Two covers, one above the other, close the long side of a transformer case. A rail must fill the strip between them and join the two corner posts at mid-height.

- The case is 1778 mm long. The visible faces of the posts end 63 mm from each end of it.
- The lower cover ends 931 mm above the floor and needs 6 mm over it to be lifted off. The upper cover begins at 992 mm.
- The rail's face lies flush with the covers.
- Behind it, each post has a lip 21 mm inside the case face, with a 7 mm hole 81 mm from the end of the case, 964 mm high. A spacer 12 mm across and 18 mm long stands between rail and lip.
- No 12 mm finger may pass any gap.
- The covers hang on the posts, so the rail bears only itself, but it must stay straight when a hand presses on it.
- Indoor use; 200 a year.

What matters here is stiffness over a long span, since the rail is held only at its ends, 1616 mm apart. A flat strip of 54 × 3 mm has a second moment of 54 × 3³ / 12 = 122 mm⁴ against a push from the front. Flanges 20 mm deep along both edges raise it to about 8800 mm⁴, some 70 times as much.

I cut the blank by laser from 3 mm S355 sheet and bend all four edges inward, with open corners so that the flanges do not meet. At 20 mm deep they stop 1 mm before the lips of the posts.

The rail is 54 mm high. That leaves 6 mm over the lower cover and 1 mm under the upper one. Its length of 1640 mm leaves 6 mm at each post. At the two lower corners, where the bent rail is left open by 6 × 6 mm, these gaps meet in an opening that a 12 mm finger can just enter, but the lip of the post stops it 21 mm in. So no gap lets a finger through.

The face has no holes. Two studs are welded on its back before it is powder coated; they pass through the spacers and the lips.

The model, in FreeCAD:

```python
"""Long middle rail. The origin is the middle of its outer face; x runs along the rail, y is up in the case and z points outward."""

import math

import FreeCAD as App
import Part
from FreeCAD import Vector

LENGTH = 1778
FRAME_T = 3
POST_W = 63
PANEL_GAP = 6
MIDDLE_H = 54
PANEL_DEEP = 20
PANEL_IN = POST_W + PANEL_GAP


def channel(width, deep, thickness, radius):
    """The section of a folded channel: its back on the x axis, its flanges toward -y."""
    x = width / 2
    outer = radius + thickness
    cx = x - outer  # centre of the right bend, at y = -outer
    k = math.sqrt(0.5)

    def line(x1, y1, x2, y2):
        return Part.LineSegment(Vector(x1, y1, 0), Vector(x2, y2, 0)).toShape()

    def bend_arc(side, r):
        return Part.Arc(
            Vector(side * (cx + r), -outer, 0),
            Vector(side * (cx + r * k), -outer + r * k, 0),
            Vector(side * cx, -outer + r, 0),
        ).toShape()

    edges = [
        line(-x, -deep, -x, -outer),
        bend_arc(-1, outer),
        line(-cx, 0, cx, 0),
        bend_arc(1, outer),
        line(x, -outer, x, -deep),
        line(x, -deep, x - thickness, -deep),
        line(x - thickness, -deep, x - thickness, -outer),
        bend_arc(1, radius),
        line(cx, -thickness, -cx, -thickness),
        bend_arc(-1, radius),
        line(-x + thickness, -outer, -x + thickness, -deep),
        line(-x + thickness, -deep, -x, -deep),
    ]
    return Part.Face(Part.Wire(edges))


def rail(section, half):
    """The section stood up in the XZ plane and extruded by half each way along y."""
    solid = section.translated(Vector(0, 0, -half)).extrude(Vector(0, 0, 2 * half))
    return solid.rotated(Vector(0, 0, 0), Vector(1, 0, 0), 90)


span = LENGTH
height = MIDDLE_H
thickness = FRAME_T

width, bend = span - 2 * PANEL_IN, 2 * thickness

long_flanges = rail(channel(height, PANEL_DEEP, thickness, thickness), width / 2 - bend)
long_flanges = long_flanges.rotated(Vector(0, 0, 0), Vector(0, 0, 1), 90)
end_flanges = rail(channel(width, PANEL_DEEP, thickness, thickness), height / 2 - bend)

result = long_flanges.fuse(end_flanges).removeSplitter()
Part.show(result)
```
